Five of a robot arm's axes are set to zero with a dial probe. Its stylus crosses each joint and finds a small conical notch in the next link. This piece guides the probe and stays in the arm for life.

Measured from the face on which it seats:
- The notch's link passes 13 mm below, at one place 16 mm. Stay at least 2 mm clear of it.
- It screws into an M6 thread. At one of the five places the thread only begins 5.5 mm down.
- The flat face around the thread is at least 11.2 mm across. At one place it is the bottom of a round pocket, 24 mm wide and 13 mm deep.
- The probe has a 3 mm stylus and an internal M8 x 1 thread, 6.5 mm deep. A cap with the same thread closes the piece between uses.
- It must be tightened with a spanner, in coolant mist.
- 10,000 are needed a year.

Everything here lies on one axis, so I turn it from bar, in 303 stainless, which cuts freely and needs no coating against coolant. A 3 mm bore runs right through and guides the stylus.

The M6 shank is 10 mm long. It ends at least 3 mm short of the moving link and still has 4.5 mm of length in the thread that begins 5.5 mm down. The flange, 3 mm thick, is turned to 11 mm and milled with six flats, 9 mm apart. That hexagon measures 9/cos 30° = 10.4 mm across its corners, so it fits the smallest flat face. Two flats would fail in the pocket: they would lie 10 to 13 mm below its rim, where an open-ended spanner can't reach, and a 9 mm socket won't pass over an 11 mm round. A long 9 mm socket reaches the hexagon over the M8 end.

Above it stands the M8 x 1 end, 6 mm high, for probe or cap. Both threads run out into 2 mm grooves, so that flange and probe seat squarely. The groove in the M6 end leaves a wall of (4.6 − 3)/2 = 0.8 mm. That is the weakest place, so the cartridge is tightened only lightly.

CAD program (CadQuery, mm):

```python
"""Zeroing cartridge."""

import math
import cadquery as cq

RELIEF = (1.4, 2)
PROBE_THREAD = 8
START, CHAMFER = -10, 0.4
GAUGE = ((6, 0), (11, 3), (PROBE_THREAD, 9))  # the zeroing probe's cartridge, steps: (diameter, up to z)
GAUGE_BORE = 3
GAUGE_FLATS = 9


def relief(m, start):
    """The groove in which a thread runs out."""
    return (
        cq.Workplane("XY", origin=(0, 0, start))
        .circle((m + 2) / 2)
        .circle((m - RELIEF[0]) / 2)
        .extrude(RELIEF[1])
    )


(shank, seat), (collar, shoulder), (thread, end) = GAUGE

# six flats, for a socket where the seat lies in a pocket
flat, corner = GAUGE_FLATS / 2, GAUGE_FLATS / math.sqrt(3)
flats = (
    cq.Workplane("XY")
    .polyline([
        (flat, -corner / 2),
        (flat, corner / 2),
        (0, corner),
        (-flat, corner / 2),
        (-flat, -corner / 2),
        (0, -corner),
    ])
    .close()
    .extrude(20, both=True)
)

cartridge = (
    cq.Workplane("XZ")
    .polyline([
        (shank / 2 - CHAMFER, START),
        (shank / 2, START + CHAMFER),
        (shank / 2, seat),
        (collar / 2 - CHAMFER, seat),
        (collar / 2, seat + CHAMFER),
        (collar / 2, shoulder - CHAMFER),
        (collar / 2 - CHAMFER, shoulder),
        (thread / 2, shoulder),
        (thread / 2, end - CHAMFER),
        (thread / 2 - CHAMFER, end),
        (GAUGE_BORE / 2 + CHAMFER, end),
        (GAUGE_BORE / 2, end - CHAMFER),
        (GAUGE_BORE / 2, START + CHAMFER),
        (GAUGE_BORE / 2 + CHAMFER, START),
    ])
    .close()
    .revolve(360, (0, 0), (0, 1))
    .cut(relief(shank, seat - RELIEF[1]))
    .cut(relief(PROBE_THREAD, shoulder))
    .intersect(flats)
)

result = cartridge
```
